- Closes the open underside of a channel-shaped beam at its end, where a hitch's head loads it.
- Datum: lower edge of the upright plate that closes the beam's end, on its inner face; x inward, z up.
- The beam's two flanges stand 92.7 mm apart. Their lower edges run from z −1 at x 0 to z −18 at x 71, a slope of 13.6°.
- An upright plate, 6 mm thick, closes the end at x 0. It has two slots, 9.4 mm wide and 6 mm high, centred 20 mm either side of the middle, with their floors at z 5.8.
- In braking, 12.5 kN acts along the truck on the upright at z 92, and twists the beam's end.
- Used outdoors in salt.
- Two per hitch: 3,000 a year.

An open channel is weak in twist. A plate across its underside makes the last 71 mm into a closed tube, just where the upright feeds the twist in.

The brace is 4 mm S355, laser cut. It is 73 mm long, to match the sloping edges, and 91.5 mm wide, which leaves 0.6 mm on each side between the flanges for the welds to bridge. The beam is folded from 8 mm plate, and its inside width can vary by some 0.5 mm either way. A brace 92.4 mm wide would be 0.2 mm too wide for the narrowest beam, 92.2 mm inside; this one still has 0.35 mm on each side there, and 0.85 mm in the widest. The brace lies almost parallel to the flanges' sloping edges, 6 to 7 mm above them, which leaves a corner along each flange for a fillet weld from below.

Two tabs, 9 mm wide, project 5 mm into the upright's slots. They set the height of the upright against the brace before welding, with 0.9 mm of play, and end inside the 6 mm plate. Nothing on the flanges sets the height of the brace itself, or centres it between them, so a jig must hold it in the beam until it is tacked. The slots are 2 mm higher than the brace is thick, which lets the tabs enter at the slope.

It is powder coated with the welded beam.

The part in OpenSCAD (millimetres):

```openscad
/*
Rocker brace. Closes the channel's end from below. Its two tabs locate the upright.

Origin: underside, in the middle of the end that meets the upright, 6 mm above the brief's datum.
x runs outward along the brace's slope, where the brief's x runs inward and level.
*/

$fn = 96;

SIDES = [-1, 1];
T = 6;  // plate, where no other thickness is named
COLUMN = 88.9;
NYLON_T = 1.6;
ROCKER_T = 8;
ROCKER_TAPER = [71, 18];
ROCKER_Y = COLUMN / 2 + NYLON_T + 0.3 + ROCKER_T;  // half the beam's outside width: it straddles a square column, with a nylon washer and 0.3 for paint on each side
BRACE_T = 4;
BRACE_TAB = 9;
BRACE_TAB_Y = 20;

module tabs() {
    for (s = SIDES)
        translate([0, s * BRACE_TAB_Y])
            square([2 * (T - 1), BRACE_TAB], center = true);
}

module brace() {
    linear_extrude(height = BRACE_T)
        union() {
            translate([-norm(ROCKER_TAPER) / 2, 0])
                square([norm(ROCKER_TAPER), 2 * (ROCKER_Y - ROCKER_T) - 1.2], center = true);  // 0.6 of play on each side, as the folded beam's width varies
            tabs();
        }
}

brace();
```
